This is the right leg and foot of a 40 g walking toy. It must carry the toy alone at every other step.

Datum: the cam shaft's axis, 16.6 mm above the floor, and the toy's middle plane.
- The case's face is 5.5 from the middle. A round cam, 5.6 across, spans 5.65 to 8.75, with a flange beyond. Its centre circles 1 mm about the axis.
- A fixed 2 mm peg stands 13 from the axis, upward and 12 degrees forward, with a head from 8.75 out.
- A pivot in the case's face, 5.5 behind and 1.2 below the axis, may carry a 0.5 stub.
- The 2 mm winding shaft crosses this side 4.7 behind and 6.0 above the axis. A bearing boss, 2.6 across, stands 1.2 out of the case's face, 10.0 behind and 0.4 above the axis.
- The left foot's inner face is 5.65 beyond the middle. Two bars on it, 2.2 wide, reach 5.05 to our side, centred 0.8 and 14.2 behind the cam's centre. The feet move 4.4 against each other.
- The toy's skin starts 11.3 above the floor, and its weight acts about 5 behind the axis.

Sideways pull on the foot: 50 N. Yearly need: 300,000.

Foot, shin and thigh are one ABS injection moulding, with a slide for the hollow sole.

The eye is 5.8 mm for the 5.6 mm cam. The slot is 2.2 mm wide and 4.8 long: the peg needs 2 mm for itself and 2 mm for travel. The 3 mm thigh has 0.25 mm of play between the case and the flange and peg's head, which keep the leg upright.

To carry the toy alone, two prongs reach 10.7 mm inward, 5.05 past the middle and 0.6 short of the other foot. They sit at the foot's ends, 7.2 mm from the other foot's bars. That leaves 5.0 mm between faces for 4.4 mm of movement. The 30 mm foot runs mostly behind the cam, under the weight.

A 0.5 mm relief in the inner face clears the stub.

The sideways pull sets the shin's thickness. A 1.8 mm shin would yield near 28 N (45 MPa × 5.8 mm³ / 9.3 mm), so the thigh's 3 mm runs down to the foot, which brings the shin to 78 N (45 MPa × 16.2 mm³ / 9.3 mm).

The eye doesn't meet the pull. Its two walls, 3.4 mm together at the narrowest, may yield from 19 N (45 MPa × 5.1 mm³ / 11.9 mm, the height of the flange's lower edge). A 5 mm thigh would bring it to 54 N (45 MPa × 14.2 mm³ / 11.9 mm), but the flange and the peg's head leave only 3.25 mm from the case. It would need cams, pegs and cam shaft's ends 2 mm longer, and a left leg as thick, as both legs run on the same kind of cam. The shaft would then end 12.3 from the middle, inside the body's room of 13.2.

The lead engineer must choose before the mould is cut: these longer parts, or the 3 mm thigh with the risk that its eye fails. Either way, first mouldings must take the 50 N before the leg is released, as the dome's 1.2 mm wall and the cam's flange carry it too.

CAD program (build123d, mm):

```python
"""Right leg."""

from math import cos, radians, sin, tan
from build123d import *

def polar(radius, angle, centre=(0, 0)):
    return Vector(centre) + Vector(radius * cos(radians(angle)), radius * sin(radians(angle)))


def lean(length, angle):
    return length * tan(radians(angle))


UP = (Align.CENTER, Align.CENTER, Align.MIN)
DRAFT, FINE_DRAFT, LEAD_IN = 1.5, 0.6, 0.3
BELLY_Z = 11.3
WIND_Z = 22.6
MODULE = 0.3
DRIVE_TEETH = 41
CAM_PINION = 10
CAM_TEETH = 30
MIDDLE_PINION = 8
MESH_IN = 0.05  # the gears' shafts stand this much closer than their pitch radii add up to
TO_CAM = 232
TO_MIDDLE = 348
WIND_AT = Vector(0, 0)
CAM_AT = polar(MODULE * (DRIVE_TEETH + CAM_PINION) / 2 - MESH_IN, TO_CAM, WIND_AT)
MIDDLE_AT = polar(MODULE * (CAM_TEETH + MIDDLE_PINION) / 2 - MESH_IN, TO_MIDDLE, CAM_AT)
GATE_ROOM = 0.5
LEG_T = 3  # shin and thigh alike: the shin needs it for a sideways pull on the foot, and the cam's flange leaves no more
THROW = 1
CAM_D = 5.6
GUIDE, GUIDE_AIM = 13, 102  # the peg stands high and forward, so that the heel lands softly and the toe leaves the floor early
PEG_D = 2
LEG_PLAY = 0.2
EYE_OD, STEM_W, GUIDE_SLOT_L, ANKLE, KNEE = 8.8, 4.4, 4.8, (1.5, 12.5), (-1.3, 9.5)
RELIEF_D = 3.6  # in the right leg's inner face
STEM_END = polar(GUIDE + THROW + 0.4, GUIDE_AIM)
SOLE = WIND_Z + CAM_AT.Y - polar(THROW, GUIDE_AIM).Y  # below the eye
TOE, HEEL = -7.5, 22.5  # from the eye
FOOT_W, HEEL_W, TOE_R, HEEL_R, RIM_W, RIM_H, RIM_R = 14.2, 12.2, 7.2, 8, 1.8, 1.5, 1.1
DOME_H, DOME_R, DOME_FALL, DOME_WALL = 6.7, 4.8, 2.5, 1.2
PRONG_L, PRONG_W, PRONG_R, SEAM_W, SEAM_H = 10.7, 2.2, 0.8, 0.2, 0.1
RIGHT_PRONGS = (TOE + PRONG_W / 2, HEEL - PRONG_W / 2)


def shoe_outline(inset):
    """The foot from above, less an inset on all but its inner side. It narrows toward the heel."""
    toe, heel = TOE + inset, HEEL - inset
    with BuildSketch() as plan:
        Polygon((-1, toe - lean(1, 1)), (FOOT_W - inset, toe + lean(FOOT_W, 1)), (HEEL_W - inset, heel - lean(HEEL_W, 1)), (-1, heel + lean(1, 1)), align=None)
        fillet(plan.vertices().sort_by_distance((FOOT_W, TOE))[0], TOE_R - inset)
        fillet(plan.vertices().sort_by_distance((HEEL_W, HEEL))[0], HEEL_R - inset)
    return plan.sketch


def dome(inset):
    """The foot's dome, or with an inset its hollow. The top falls toward the heel and the outer side."""
    with BuildPart() as shape:
        extrude(Plane.XY.offset(-SOLE) * shoe_outline(RIM_W + inset), amount=DOME_H + 2, taper=1)
        split(bisect_by=Plane((0, 0, DOME_H - SOLE - inset), z_dir=(lean(1, DRAFT), lean(1, DOME_FALL), 1)), keep=Keep.BOTTOM)
        fillet(shape.faces().sort_by(Axis.Z)[-1].edges().sort_by(Axis.X)[1:], DOME_R - inset)
        split(bisect_by=Plane.YZ.offset(inset))
    return shape.part


def make_leg(prongs):
    """A left leg: x = 0 is its inner face, and the origin the middle of its eye."""
    with BuildPart() as leg:
        # Rim and dome
        extrude(Plane.XY.offset(-SOLE) * shoe_outline(0), amount=RIM_H)
        for end, radius in ((-1, RIM_R), (0, LEAD_IN)):
            fillet(leg.faces().sort_by(Axis.Z)[end].edges().sort_by(Axis.X)[1:], radius)
        split(bisect_by=Plane.YZ)
        add(dome(0))
        # Shin, and the thigh with the eye for the cam and the slot for the peg
        ankle, knee = DOME_H - DOME_WALL - SOLE, BELLY_Z - 2 * THROW - SOLE
        with BuildPart():
            with BuildSketch(Plane.YZ):
                Circle(EYE_OD / 2)
                Polygon(polar(EYE_OD / 2, 200), (KNEE[0], knee), (ANKLE[0], DOME_H - SOLE), (ANKLE[0], ankle), (ANKLE[1], ankle), (KNEE[1], knee), polar(EYE_OD / 2, 35), align=None)
                SlotCenterPoint(STEM_END / 2, STEM_END, STEM_W)
                with Locations(polar(GUIDE, GUIDE_AIM)):
                    SlotOverall(GUIDE_SLOT_L, PEG_D + LEG_PLAY, rotation=GUIDE_AIM, mode=Mode.SUBTRACT)
            extrude(amount=LEG_T)
            with Locations(Plane.YZ.offset(LEG_T)):
                CounterSinkHole((CAM_D + LEG_PLAY) / 2, (CAM_D + LEG_PLAY) / 2 + LEAD_IN, LEG_T, 90)
        # Hollow sole
        add(dome(DOME_WALL), mode=Mode.SUBTRACT)
        # Prongs: they reach past the middle, so that one foot alone carries the robot
        for y in prongs:
            with BuildPart() as prong:
                for x in (0, PRONG_L):
                    with BuildSketch(Plane((-x, y, -SOLE), x_dir=(0, 1, 0), z_dir=(1, 0, 0))) as section:
                        Rectangle(PRONG_W - 2 * lean(x, FINE_DRAFT), RIM_H - lean(x, FINE_DRAFT), align=(Align.CENTER, Align.MIN))
                        fillet(section.vertices().group_by(Axis.Y)[-1], PRONG_R)
                loft(ruled=True)
                fillet(prong.faces().sort_by(Axis.X)[0].edges().sort_by(Axis.Z)[1:], PRONG_R - 0.1)
            # The mould's parting leaves a fine seam across each prong's root
            with BuildSketch(Plane((0, y, -SOLE), x_dir=(0, 1, 0), z_dir=(1, 0, 0))) as seam:
                Rectangle(PRONG_W + 2 * SEAM_H, RIM_H + SEAM_H, align=(Align.CENTER, Align.MIN))
                fillet(seam.vertices().group_by(Axis.Y)[-1], PRONG_R + SEAM_H)
            extrude(amount=-SEAM_W)
    return leg.part


def pivot_relief():
    """The room that the right leg leaves for the gate's stub on the middle gear's pivot, all through its stride."""
    with BuildPart() as relief:
        with Locations(Plane.YZ):
            with Locations(MIDDLE_AT - CAM_AT):
                Cone(RELIEF_D / 2 + GATE_ROOM, RELIEF_D / 2, GATE_ROOM, align=UP)
    return relief.part


with BuildPart() as leg:
    add(make_leg(RIGHT_PRONGS))
    add(pivot_relief(), mode=Mode.SUBTRACT)

result = mirror(leg.part, about=Plane.YZ)
```
